- Ties a drone's spray tank to a load cell, so that the tank can't lift or shift yet is still weighed.
- Datum: the tank's flat shoulder (z down) and the load cell's upright back face (x outward), at the cell's middle.
- Tank: blown HDPE, resting on the cell. The lug is fixed to its shoulder for good.
- Load cell: two tapped M5 holes in the back face, at y ±21, 10.5 mm below the shoulder.
- A sloping frame beam runs underneath. The free height is 27 mm at the middle and 20 mm at y = 32, its tighter end.
- If the drone rolls over full, each lug holds 200 N.
- Farm chemicals and washing; 100,000 a year.

To be fixed for good to an HDPE tank, the lug is best welded, and that needs the same plastic. So it is moulded in HDPE, in a plain two-part tool.

It is an angle. The top flange, 24 x 64 mm and 3 mm thick, is the welding face. With 200 N on some 1,500 mm² the weld sees 0.13 MPa on average, which leaves room for peel at the edge. The upright plate is 4 mm thick and lies against the cell's back.

HDPE is soft, so four ribs brace the corner. They stand at y ±10 and ±30, which leaves 17 mm round each screw for a washer. The plate is 18 mm deep, about 2 mm clear of the beam at the tight end. Screw holes are drilled to 5.5 mm, square to the plate, and only after welding, in a jig that sets them 10.5 mm below the shoulder. Holes of 5.2 mm would leave 0.1 mm round an M5 screw; these leave 0.25 mm. A weld on a blown tank can't place a ready-drilled lug closely enough for either, so the lug is welded on blank.

The model, in FreeCAD:

```python
"""Tank lug. Here z points up: the shoulder is z = 0 and the lug lies below it."""

import FreeCAD as App
import Part
from FreeCAD import Vector
from math import radians, tan

BOTH = (1, -1)
X, Y, Z = Vector(1, 0, 0), Vector(0, 1, 0), Vector(0, 0, 1)


def slope(angle):
    return tan(radians(angle))


def block(x0, x1, y0, y1, depth, dx, dy):
    """A block from z = 0 down to -depth, where each side has moved in by dx or dy."""
    wedge = Part.makeWedge(x0, 0, y0, y0 + dy, x0 + dx, x1, depth, y1, y1 - dy, x1 - dx)
    return wedge.rotated(Vector(0, 0, 0), X, -90)


def prism(x0, x1, y0, y1, depth, draft, radius=0):
    """An oblong at z = 0, extruded down by depth, which narrows by draft."""
    inset = depth * slope(draft)
    if not radius:
        return block(x0, x1, y0, y1, depth, inset, inset)
    left, right, front, back = x0 + radius, x1 - radius, y0 + radius, y1 - radius
    pieces = [block(x0, x1, front, back, depth, inset, 0)]
    for x, y, turn in ((right, back, 0), (left, back, 90), (left, front, 180), (right, front, 270)):
        corner = Part.makeCone(radius - inset, radius, depth, Vector(x, y, -depth), Z, 90)
        pieces.append(corner.rotated(Vector(x, y, 0), Z, turn))
    return block(left, right, y0, y1, depth, 0, inset).multiFuse(pieces).removeSplitter()


LUG_HALF, LUG_WIDE, LUG_DEEP, LUG_T = 32, 24, 18, 4


def lug_moulding():
    """Welded under each shoulder and screwed to the live end of a load cell, so that the tank is held and still weighed"""
    part = prism(0, LUG_WIDE, -LUG_HALF, LUG_HALF, 3, 0.5, 1)
    wall = prism(0, LUG_T + 0.06, -LUG_HALF, LUG_HALF, LUG_DEEP, 0.5, 1)
    part = part.fuse(wall).removeSplitter()

    # the ribs stay above a slope that passes through x = LUG_WIDE - 1, z = -4
    corners = [
        Vector(0, -LUG_HALF, 1),
        Vector(LUG_WIDE, -LUG_HALF, 1),
        Vector(LUG_WIDE, -LUG_HALF, -4 + 0.7),
        Vector(0, -LUG_HALF, -4 - 0.7 * (LUG_WIDE - 1)),
    ]
    above = Part.Face(Part.makePolygon(corners + corners[:1])).extrude(Y * (2 * LUG_HALF))
    ribs = []
    for y in (-30, -10, 10, 30):
        rib = prism(1, LUG_WIDE - 1, y - 1.3, y + 1.3, LUG_DEEP, 1)
        ribs.append(rib.common(above))
    return part.multiFuse(ribs).removeSplitter()


# drilled once the lug is welded to the tank
LUG_HOLES = [Part.makeCylinder(5.5 / 2, LUG_T + 2, Vector(LUG_T, s * 21, -10.5), Vector(-1, 0, 0)) for s in BOTH]

result = lug_moulding().cut(LUG_HOLES)
Part.show(result)
```
